Each of the turnstile's two hollow columns needs a cover over its service opening, so 800 a year. A fitter must be able to take it right off to reach anchors and cables, and nobody may lift it off while it's locked. Heights are from the floor, depths from the column's flat face. The opening is 230 mm wide. Below it a fixed panel 1.2 mm thick, with its front 1.2 mm deep, ends in a free edge at 128 mm. Above it a like panel starts at 601 mm, where it turns inward as a lip that ends 19.7 mm deep. A bought cam lock sits at 580 mm: 19 mm barrel with flats 16 mm apart, cam 35 mm long and 20.2 mm behind the cover's front. The cover should lie flush with the column, indoors, in reach of kicks and cleaning water.

Hinges would show and leave the door in the fitter's way, so it hooks on. It is 1.21 mm brushed 304, laser-cut and folded into a shallow tray 228 mm wide and 16 mm deep, which leaves 1 mm each side. The face runs from 115 to 613 mm and laps both panels.

The side flanges end below in 8 mm hooks that drop behind the lower panel and sit on its edge. A 3 mm slot between face and hook lets the door tilt out by about 8° before it is lifted away. The flanges stop at 599.5 mm, 1.5 mm under the lip. A shut door can therefore rise only 1.5 mm, not the 8 mm it needs to unhook.

The lock's hole is 19.2 mm with flats 16.2 mm apart, so the barrel can't turn. The cam closes behind the lip with 0.5 mm of play.

The model, in CadQuery:

```python
"""Door."""

import cadquery as cq

SHEET = 1.21
BEND_R = 1.6
SILL_Z = 128
LINTEL_Z = 601
DOOR_Z, DOOR_TOP, DOOR_W, DOOR_DEEP, DOOR_HOOK, DOOR_NOTCH = 115, 613, 228, 16, 8, 3
DOOR_RISE = 1.5  # from the flanges to the lintel: a shut door can't be lifted off its hooks
DOOR_LOCK_Z = 580
LOCK_D = 19
LOCK_FLAT = 16


def lock_hole():
    plane = cq.Workplane("XZ", origin=(0, 0, DOOR_LOCK_Z))
    flats = plane.rect(LOCK_FLAT + 0.2, 2 * LOCK_D).extrude(-SHEET)
    return plane.circle(LOCK_D / 2 + 0.1).extrude(-SHEET).intersect(flats)


face = DOOR_W - 2 * (SHEET + BEND_R)
notch = SHEET + DOOR_NOTCH

inside = (
    cq.Workplane("XY", origin=(0, SHEET, DOOR_Z))
    .rect(DOOR_W - 2 * SHEET, DOOR_DEEP - SHEET, centered=(True, False))
    .extrude(DOOR_TOP - DOOR_Z)
    .edges("|Z and <Y")
    .fillet(BEND_R)
)
door = (
    cq.Workplane("XY", origin=(0, 0, DOOR_Z))
    .rect(DOOR_W, DOOR_DEEP, centered=(True, False))
    .extrude(DOOR_TOP - DOOR_Z)
    .edges("|Z and <Y")
    .fillet(BEND_R + SHEET)
    .cut(inside)
)

for side in (face / 2, -DOOR_W / 2):
    # the flanges end in hooks that sit on the lower panel
    ends = (
        cq.Workplane("YZ", origin=(side, 0, 0))
        .polyline([
            (0, DOOR_Z),
            (DOOR_DEEP, DOOR_Z),
            (DOOR_DEEP, SILL_Z - DOOR_HOOK),
            (notch, SILL_Z - DOOR_HOOK),
            (notch, SILL_Z),
            (0, SILL_Z),
        ])
        .close()
        .moveTo(0, LINTEL_Z - DOOR_RISE)
        .rect(DOOR_DEEP, DOOR_TOP, centered=False)
        .extrude(SHEET + BEND_R)
    )
    door = door.cut(ends)

result = door.cut(lock_hole())
```
